Each landing leg of a drone is a pair of curved 3 mm plates standing 56 mm apart, and the upper part of its outer side needs a light cover between them. All places are given from the centre of the leg's arc, with angles up from horizontal. Both plates have 3.4 mm holes at 282.5 mm radius, at 32° and 46°. A 6 mm spacer bar crosses between the plates at 278.5 mm radius and 39°, and a bracket fills the space above 50°. The cover carries only handling and air loads, outdoors in dry weather. It goes in while the second plate is still off, and 80 are made a year.

With so little load, a 1 mm ABS strip is enough. It is cut flat by laser and rolled hot to a single 282 mm inner radius, which clears the spacer bar by 0.5 mm.

The strip runs from 29° to 49°, about 99 mm along the arc, and stops short of the bracket. It is 55.8 mm wide, so it has 0.1 mm of play at each plate.

Two tabs on each edge hold it without screws. They are 2.8 mm wide, and with the 1 mm sheet their diagonal is 3.0 mm, which enters the 3.4 mm holes. They end 0.5 mm below the plates' outer faces. Once the second plate is on, the cover cannot leave. Two slots of 20 x 9 mm lie along its middle.

The part in build123d (millimetres):

```python
"""Leg cover, drawn lying on its side: the centre of the leg's arc is the origin, x points outwards and y up.

z runs across the leg, from midway between its plates."""

import math
from build123d import *

LEG_T, LEG_GAP = 3, 56
WEB_T = 1
WEB_PLAY = 0.1
TAB_W = 2.8
TAB_REACH = LEG_GAP / 2 + LEG_T - 0.5
COVER_R, COVER_SPAN, COVER_TABS, COVER_SLOTS, COVER_SLOT = 282, (29, 49), (32, 46), (36, 45), (20, 9)
radius = COVER_R
span = COVER_SPAN
tabs = COVER_TABS
slots = COVER_SLOTS

tab = math.degrees(TAB_W / (radius + WEB_T / 2))
arcs = [(*span, LEG_GAP / 2 - WEB_PLAY), *[(a - tab / 2, a + tab / 2, TAB_REACH) for a in tabs]]
with BuildPart() as strip:
    for start, end, half in arcs:
        with BuildSketch(Plane.XZ.rotated((0, 0, start))):
            with Locations((radius + WEB_T / 2, 0)):
                Rectangle(WEB_T, 2 * half)
        revolve(axis=Axis.Z, revolution_arc=end - start)
    for angle in slots:
        with BuildSketch(Plane.YZ.rotated((0, 0, angle)).offset(radius)):
            SlotOverall(*COVER_SLOT)
        extrude(amount=3 * WEB_T, both=True, mode=Mode.SUBTRACT)

result = strip.part
```
